This front half of a clamp's hand grip closes against a rear half around two steel blades, 2.5 mm thick and 10.2 mm apart, whose front edges lie 4.25 mm ahead of the seam plane. From the grip's middle, the rear half brings three 6.4 mm weld spigots at heights −23, 0 and +23 mm, to be met 8.4, 11.5 and 8.4 mm behind the seam, and a soft band 8 mm wide straddles the seam on an oval seat with half axes of 16.2 and 36.8 mm, its root passing inward through a 2.4 mm gap and its two ends lying 25 mm below the middle. A steel bridge ends 39.3 mm below the middle; a gloved hand pushes with up to 220 N, and 30,000 are needed yearly.

A hollow PA6 moulding suits the hand and the volume. It is a smooth dome 15.5 mm deep with a 2.4 mm wall, cut flat 39 mm below the middle to clear the bridge by 0.3 mm. A shallow oval field, about 15 × 42 mm, is sunk in its face.

Ribs 1.2 mm thick carry the hand's push to the steel: one along each blade's edge and two across. The shell stops 0.2 mm short of the seam plane, so the ribs meet the blades before the halves touch.

Three tubes reach across the seam to the spigots. At 8.4 mm outside they pass between the blades with about 0.8 mm on each side, draft included. Their 6 mm bores are 0.4 mm smaller than the spigots, and that overlap melts in ultrasonic welding.

Half the band's groove runs over the top and down both sides to 25 mm below the middle, with a 1.8 mm wall under it. Every feature draws along one direction, so the mould needs no slides.

CAD program (build123d, mm):

```python
"""Front shell. The origin is the grip's middle, on the seam plane; +x points forward, out of the dome."""

from functools import cache
from math import asin, cos, radians, sin, tan
from build123d import *

T = 2.5
TANG_GAP = 10.2
GRIP_X, GRIP_Z = -2.5, 124.5                  # the grip's middle, from the pivot on which the whole handle turns; there +x points backward
DOME_R, DOME_L, DOME_BACK = 20, 43, 4.5       # each shell is a cap of this spheroid, whose axis lies behind the seam
FIELD_W, FIELD_L, FIELD_DEPTH = 14, 41, 0.4   # the sunk oval on each shell
BAND_W, BAND_END = 8, -25
WALL, DRAFT, PLAY = 2.4, 0.75, 0.15
SEAT_Y, SEAT_Z, RIM = 16.2, 36.8, 1.8         # floor of the band's groove, and the wall under it
NECK_W = 2.4
ROOT_END = -24
RIB_Z, RIB_T, RIB_W = (-16, 15), 1.2, 20      # two cross ribs, and between them one along each edge of the tang
SEAM = 0.4                                    # it stays open, so that the ribs close on the tang
POST_Z, POST_D, POST_BORE, POST_DRAFT = (-23, 0, 23), 8.4, 6, 0.5   # tubes that reach from the front shell across to the rear one
WELD_UNDER = 4
GRIP_END = -39                                # flat, over the handle's bridge
MOUTH_FRONT = -34
STRAP = 6.75
TANG = STRAP + GRIP_X
BARB_Z = GRIP_Z + RIB_Z[1] + RIB_T / 2 + PLAY


@cache
def dome(inset):
    """The shell's outer form, or what lies so far under it."""
    with BuildPart() as cap:
        with BuildSketch(Plane.YZ.offset(-DOME_BACK)):
            Ellipse(DOME_R - inset, DOME_L - inset)
            split(bisect_by=Plane.YZ, keep=Keep.BOTTOM)
        revolve(axis=Axis((-DOME_BACK, 0, 0), (0, 0, 1)), revolution_arc=180)
        split(bisect_by=Plane.YZ)
    return cap.part


def oval(half_y, half_z, height, draft=0):
    """An elliptic post to both sides of the seam; with a positive draft it narrows outward."""
    with BuildPart() as post:
        for x in (0, height):
            with BuildSketch(Plane.YZ.offset(x)):
                Ellipse(half_y - x * tan(radians(draft)), half_z - x * tan(radians(draft)))
        loft()
        mirror(about=Plane.YZ)
    return post.part


def lane(width, end):
    """A slab on the seam, from its round lower end up past the grip."""
    with BuildPart() as slab:
        with BuildSketch(Plane.XZ), Locations((0, end + 2 * DOME_L)):
            RectangleRounded(width, 4 * DOME_L, 0.45 * width)
        extrude(amount=3 * DOME_R, both=True)
    return slab.part


def above(z, draft):
    """A level cut through a shell, with its draft."""
    return Plane((0, 0, z), z_dir=(-sin(radians(draft)), 0, cos(radians(draft))))


def tubes(outside, bore, reach, lead_in=0):
    """A shell's three weld tubes; reach gives the x of each one's end from the height of the shell's face there."""
    with BuildPart() as beyond:
        Box(2 * DOME_R, DOME_R, 2 * DOME_L, align=(Align.MIN, Align.CENTER, Align.CENTER))
        add(dome(WALL / 2), mode=Mode.SUBTRACT)
    with BuildPart() as posts:
        for z in POST_Z:
            end = reach(DOME_R * cos(asin(z / DOME_L)) - DOME_BACK)
            flare = (DOME_R - end) * tan(radians(POST_DRAFT))
            with BuildSketch(Plane.XY.offset(z)) as wall:
                Polygon((end, bore / 2), (DOME_R, bore / 2 - flare), (DOME_R, outside / 2 + flare), (end, outside / 2), align=None)
                if lead_in:
                    chamfer(wall.vertices().group_by(Axis.X)[0].sort_by(Axis.Y)[-1], lead_in)
            revolve(axis=Axis((0, 0, z), (1, 0, 0)))
        add(beyond.part, mode=Mode.SUBTRACT)
    return posts.part


mouth = MOUTH_FRONT
posts = tubes(POST_D, POST_BORE, lambda face: WELD_UNDER - face)

with BuildPart() as rim:
    add(oval(DOME_R, DOME_L, DOME_R))
    add(oval(SEAT_Y - RIM, SEAT_Z - RIM, DOME_R, DRAFT), mode=Mode.SUBTRACT)
    split(bisect_by=above(BAND_END - RIM, -DRAFT))
with BuildPart() as room:
    add(dome(WALL))
    split(bisect_by=above(GRIP_END + WALL, DRAFT))
    add(rim.part, mode=Mode.SUBTRACT)
with BuildPart() as field:
    add(oval(FIELD_W / 2, FIELD_L / 2, DOME_R, -2 * DRAFT))
    add(dome(FIELD_DEPTH), mode=Mode.SUBTRACT)
with BuildPart() as groove:
    add(lane(BAND_W, BAND_END))
    add(oval(SEAT_Y, SEAT_Z, BAND_W, -DRAFT), mode=Mode.SUBTRACT)
    add(lane(NECK_W, ROOT_END))
with BuildPart() as ribs:
    with BuildSketch(Plane.YZ):
        with Locations([(0, z) for z in RIB_Z]):
            Rectangle(RIB_W, RIB_T)
        with Locations((0, sum(RIB_Z) / 2)), GridLocations(TANG_GAP + T, 0, 2, 1):
            Rectangle(RIB_T, RIB_Z[1] - RIB_Z[0])
    extrude(amount=DOME_R, taper=-DRAFT)
    add(dome(WALL / 2), mode=Mode.INTERSECT)
with BuildPart() as half:
    add(dome(0))
    split(bisect_by=above(GRIP_END, DRAFT))
    for hollow in (room, field, groove):
        add(hollow.part, mode=Mode.SUBTRACT)
    add(ribs.part)
    for top, depth in ((BARB_Z - GRIP_Z + 1, TANG), (mouth, DOME_R)):
        with BuildSketch(Plane.YZ), Locations((0, top)), GridLocations(TANG_GAP + T, 0, 2, 1):
            Rectangle(T + 2 * PLAY, 2 * DOME_L, align=(Align.CENTER, Align.MAX))
        extrude(amount=depth, mode=Mode.SUBTRACT)
    split(bisect_by=Plane.YZ.offset(SEAM / 2))
    add(posts)

result = half.part
```
